- Top member of a drone's camera mount: the whole mount, 1.9 kg, hangs by it from rubber dampers.
- Datum: the mount's vertical pan axis; angles from straight aft.
- Above: eight dampers with M3 threads and 10 mm end faces, at radius 57 mm, in pairs 10° either side of 45°, 135°, 225° and 315°. Their screws come from below.
- Below: four M3 standoffs at radius 41 mm, at 45°, 135°, 225° and 315°.
- Also below: a ring-shaped cover, flat on top out to radius 53 mm, with a 3.7 mm peg at radius 53 mm and 45°.
- Two leads drop through the middle, up to 31 mm from the axis.
- Worst load: a touchdown at up to 14 g, about 260 N in all.
- 60 a year.

All the interfaces lie in one plane, so this is a flat plate: 6061, 2 mm, laser-cut, tumbled and anodised.

The body is a 106 mm disc that matches the cover's flat top. The dampers lie further out, so each pair gets an ear that reaches 5 mm past their centres. A full disc of 124 mm would add metal between the pairs that carries nothing.

At 14 g a pair pulls with 65 N, about 15 mm outside its standoff, which makes 1 N m. Across the ear at the standoff's hole some 21 mm of width remains, and the stress is about 70 MPa, well under the yield of 240.

A 68 mm opening lets the leads through and still leaves 5 mm of metal inside the standoffs' holes. The holes for dampers and standoffs are 3.4 mm. One 4 mm hole takes the cover's peg, so the cover goes on in one position only.

CAD program (build123d, mm):

```python
"""Damper plate."""

import math
from build123d import *

PLATE_T = 2
M3_CLEAR = 3.4
DOWEL_D = 4
DAMPER_R = 57
DAMPER_ANGLES = [corner + a for corner in range(45, 360, 90) for a in (-10, 10)]
DAMPER_PLATE_D = 106
DAMPER_PLATE_BORE = 68
DAMPER_EAR = 5
PILLAR_R = 41
CUT = Mode.SUBTRACT


def circle_of(diameter, angles=(45, 135, 225, 315)):
    return [(diameter / 2 * math.cos(math.radians(a)), diameter / 2 * math.sin(math.radians(a))) for a in angles]


DAMPER_RING, RING_DOWEL = circle_of(2 * DAMPER_R, DAMPER_ANGLES), circle_of(DAMPER_PLATE_D, [45])
PILLARS = circle_of(2 * PILLAR_R)


def holes(d, places, z0, z1):
    add([Solid.make_cylinder(d / 2, z1 - z0, Plane((x, y, z0))) for x, y in places], mode=CUT)


def outline(points, plane=Plane.XY, radius=0):
    """A closed sketch through the points, its corners rounded."""
    turn = sum(a[0] * b[1] - a[1] * b[0] for a, b in zip(points, [*points[1:], points[0]]))
    with BuildSketch(plane) as sketch:
        Polygon(*(points if turn > 0 else points[::-1]), align=None)
        if radius:
            fillet(sketch.vertices(), radius)
    return sketch.sketch


with BuildPart() as plate:
    with BuildSketch():
        Circle(DAMPER_PLATE_D / 2)
        for pair in zip(DAMPER_RING[::2], DAMPER_RING[1::2]):  # an ear for each pair of dampers
            add(offset(outline([(0, 0), *pair]), DAMPER_EAR, mode=Mode.PRIVATE))
        Circle(DAMPER_PLATE_BORE / 2, mode=CUT)
    extrude(amount=PLATE_T)
    holes(M3_CLEAR, DAMPER_RING + PILLARS, 0, PLATE_T)
    holes(DOWEL_D, RING_DOWEL, 0, PLATE_T)

result = plate.part
```
